Four equal pieces hold a drone's single-cylinder two-stroke engine off the 6 mm aluminium plate in front of it. The plate stands on four soft rubber cushions, and weighs about 0.5 kg with its servo and fittings. The engine's flange is the datum: 8 mm thick, with holes for M6 on an 80 mm square. The carburettor reaches 72 mm forward from it and must draw air freely behind the plate. Engine and propeller weigh 3 kg, with their weight about 66 mm behind the flange. They run at up to 8,000 rpm, and the parachute's opening jerks them across the pieces' length at 18 g. Petrol and oil get everywhere. The yearly need is 480.

A length of 90 mm leaves 18 between the carburettor's mouth and the plate, for air.

The screws' seat sets the diameter. A well-tightened M6 screw pulls with about 9 kN. Round a 6.6 mm hole, the chamfered end of a 14 mm bar bears on 98 mm², at about 91 MPa. At 10 mm it would be 29 mm² and about 306 MPa, over the 276 at which 6061-T6 yields.

The engine shakes at 8,000 / 60 = 133 Hz, and its single piston also at twice that, 267 Hz. Four 14 mm aluminium bars, held at both ends, give 8,600 N/mm sideways. The plate floats on its rubber, so the bars ring between 3 kg and 0.5 kg, which act like 3 × 0.5 / 3.5 = 0.43 kg: near 710 Hz with a stiff plate, well above both.

Strength follows. The jerk is 3 kg × 18 g = 530 N, or 132 N a bar, which bends each end with 132 × 45 = 6 N m. Round the M6 thread 260 mm³ is left, so bending gives 23 MPa; the engine's overhang adds about 3 as push and pull.

Each end is drilled 21 mm deep and tapped M6 for 16, enough for 14 mm of screw through the plate. The pieces are turned from 6061-T6 bar: both faces come square and the four lengths equal, so the flange is not strained. The ends have 0.5 mm chamfers.

The part in FreeCAD (millimetres):

```python
"""Standoff."""

import FreeCAD as App
import Part
from FreeCAD import Vector

STANDOFF_L = 90
STANDOFF_D = 14
STANDOFF_THREAD, STANDOFF_DRILL = 16, 21

part = Part.makeCylinder(STANDOFF_D / 2, STANDOFF_L)
part = part.makeChamfer(0.5, [e for e in part.Edges if isinstance(e.Curve, Part.Circle)])
for end, direction in (
    (Vector(0, 0, 0), Vector(0, 0, 1)),
    (Vector(0, 0, STANDOFF_L), Vector(0, 0, -1)),
):
    part = part.cut(Part.makeCylinder(3, STANDOFF_THREAD, end, direction))  # M6
    part = part.cut(Part.makeCylinder(2.5, STANDOFF_DRILL, end, direction))

result = part
Part.show(result)
```
